- Backs an ultrafiltration membrane in a centrifuge tube and leads the filtrate away behind it.
- Datum: the membrane's skin, and the lower edge of its working field.
- Membrane: 18.5 × 26 × 0.2 with R2 corners, on a porous polyethylene backing. It is heat sealed all round, needing a land of at least 1.3. The outer 1.2 of its margin bends back 0.8.
- A body of clear PS medical is then moulded round the plate and must fuse to it, lock it in and cover the bent margin. The body's frame is 22.4 × 34, reaches 6.5 below the datum edge, and ends 4.7 behind the skin; the plate's back is flush with it.
- Pressure on the skin: 14 bar, about 500 N in all. Gaps under the membrane may be 0.5 wide at most.
- Filtrate must leave at the lower end, through the back.
- Water, pH 1 to 9, 70% ethanol, 2 to 40 °C.
- Quantity: 4 million a year.

Fusing to the body settles the material: the same medical polystyrene, injection moulded. A seal land of 1.5 mm inside the membrane's edge leaves a working field of 15.5 × 23 mm. Sixteen grooves, 0.5 mm wide and 0.4 deep at 1 mm pitch, keep the gaps under the membrane within the limit. They run down to a cross channel with six drains, 1.1 mm at the channel and opening toward the back at 5° so that their pins draw.

The plate is solid, 4.5 mm thick. As a free strip 17.8 mm wide it sees about 20 MPa at the groove bottoms; at 3 mm it would see 49. A wide gate in the back packs that thick section.

At 19 × 28 mm it lies inside the frame. A step 1.2 mm wide runs round its edge for the body to lock over, and a ridge 0.3 mm high on the step melts in the body's shot and closes the joint.

The model, in FreeCAD:

```python
"""Support plate."""

import math

import FreeCAD as App
import Part
from FreeCAD import Vector

grooves, groove_pitch, groove_w, groove_depth, field_h = 16, 1, 0.5, 0.4, 23
field_w = (grooves - 1) * groove_pitch + groove_w
membrane_t, membrane_corner = 0.2, 2
seal_land, lap_w, lap_t = 1.5, 1.2, 0.8  # the heat seal bends the membrane's margin back, and the body covers it
plate_w, plate_h, plate_below, plate_corner = 19, 28, 3.2, 2.5  # its edge lies inside the body's frame
panel_t = 4.7  # solid, so that it stays flat under the spin pressure and spares the frame
step_w, step_z, panel_draft = 1.2, 2.3, 5  # the body's frame locks over this step
ridge_w, ridge_h = 0.5, 0.3  # melt ridge on the step
drains, drain_pitch, drain_d = 6, 2.6, 1.1

Z = Vector(0, 0, 1)


def rounded_rectangle(width, height, corner, centre):
    x, y = width / 2, height / 2
    cx, cy = x - corner, y - corner

    def line(x1, y1, x2, y2):
        return Part.makeLine(centre + Vector(x1, y1, 0), centre + Vector(x2, y2, 0))

    def arc(ax, ay, start):
        return Part.makeCircle(corner, centre + Vector(ax, ay, 0), Z, start, start + 90)

    return Part.Wire([
        line(x, -cy, x, cy), arc(cx, cy, 0),
        line(cx, y, -cx, y), arc(-cx, cy, 90),
        line(-x, cy, -x, -cy), arc(-cx, -cy, 180),
        line(-cx, -y, cx, -y), arc(cx, -cy, 270),
    ])


def membrane_bed(depth):
    """What the membrane lies on: a flat field whose margin slopes back."""
    sections = []
    for z, inset in ((0, lap_w), (lap_t, 0), (lap_t + depth, 0)):
        sections.append(rounded_rectangle(field_w + 2 * (seal_land - inset), field_h + 2 * (seal_land - inset),
                                          membrane_corner - inset, Vector(0, field_h / 2, z)))
    return Part.makeLoft(sections, True, True)


def plate_outline(z, inset=0):
    return rounded_rectangle(plate_w - 2 * inset, plate_h - 2 * inset, plate_corner - inset,
                             Vector(0, plate_h / 2 - plate_below, z))


def tapered_plate(z1, z2, inset, taper):
    top_inset = inset + (z2 - z1) * math.tan(math.radians(taper))
    return Part.makeLoft([plate_outline(z1, inset), plate_outline(z2, top_inset)], True, True)


def plain_plate():
    """The plate without grooves and drains. The ridge on its step melts in the body's shot and seals the joint."""
    bed = membrane_bed(membrane_t).translated(Vector(0, 0, membrane_t))
    base = tapered_plate(membrane_t + lap_t, step_z, 0, 1)
    panel = tapered_plate(step_z, panel_t, step_w, panel_draft)
    middle = Vector((plate_w - step_w) / 2, field_h / 2, step_z)
    profile = Part.makePolygon([middle + Vector(x, 0, z) for x, z in (
        (-ridge_w / 2, 0), (0, -ridge_h), (ridge_w / 2, 0), (0, ridge_h), (-ridge_w / 2, 0))])
    ridge = plate_outline(step_z, step_w / 2).makePipeShell([profile], True, False)
    return base.fuse(bed).removeSplitter().fuse(panel).removeSplitter().fuse(ridge).removeSplitter()


def groove_bar():
    """The bar between two grooves, which widens with the draft and rounds its corners at the cross channel."""
    half = (groove_pitch - groove_w) / 2
    z1, z2 = membrane_t, membrane_t + groove_depth
    bar = Part.Face(Part.makePolygon([
        Vector(-half, groove_w, z1), Vector(half, groove_w, z1),
        Vector(half + groove_draft, groove_w, z2), Vector(-half - groove_draft, groove_w, z2),
        Vector(-half, groove_w, z1),
    ])).extrude(Vector(0, field_h, 0))
    end = Part.Face(Part.makePolygon([
        Vector(-half, groove_w, z1), Vector(-half, groove_w, z2),
        Vector(-half, groove_w - groove_draft, z2), Vector(-half, groove_w, z1),
    ])).extrude(Vector(2 * half, 0, 0))
    corners = []
    for x, turn in ((half, -90), (-half, 180)):
        tip = Vector(x, groove_w, z1)
        corner = Part.makeCone(0, groove_draft, groove_depth, tip, Z, 90)
        corner.rotate(tip, Z, turn)
        corners.append(corner)
    return bar.multiFuse([end] + corners).removeSplitter()


plate = plain_plate()

# grooves and cross channel: the membrane spans no more than a groove's width
groove_draft = groove_depth * math.tan(math.radians(panel_draft))
sections = []
for z, inset in ((membrane_t, 0), (membrane_t + groove_depth, groove_draft)):
    x, y1, y2 = field_w / 2 - inset, inset, field_h - inset
    sections.append(Part.makePolygon([Vector(-x, y1, z), Vector(x, y1, z), Vector(x, y2, z),
                                      Vector(-x, y2, z), Vector(-x, y1, z)]))
field = Part.makeLoft(sections, True, True)
bar = groove_bar()
bars = [bar.translated(Vector((i - (grooves - 2) / 2) * groove_pitch, 0, 0)) for i in range(grooves - 1)]
plate = plate.cut(field.cut(bars))

# drains
drain_top = drain_d / 2 + panel_t * math.tan(math.radians(panel_draft))
cones = []
for i in range(drains):
    base = Vector((i - (drains - 1) / 2) * drain_pitch, groove_w / 2, membrane_t + groove_depth)
    cones.append(Part.makeCone(drain_d / 2, drain_top, panel_t, base))
plate = plate.cut(cones).removeSplitter()

result = plate
Part.show(result)
```
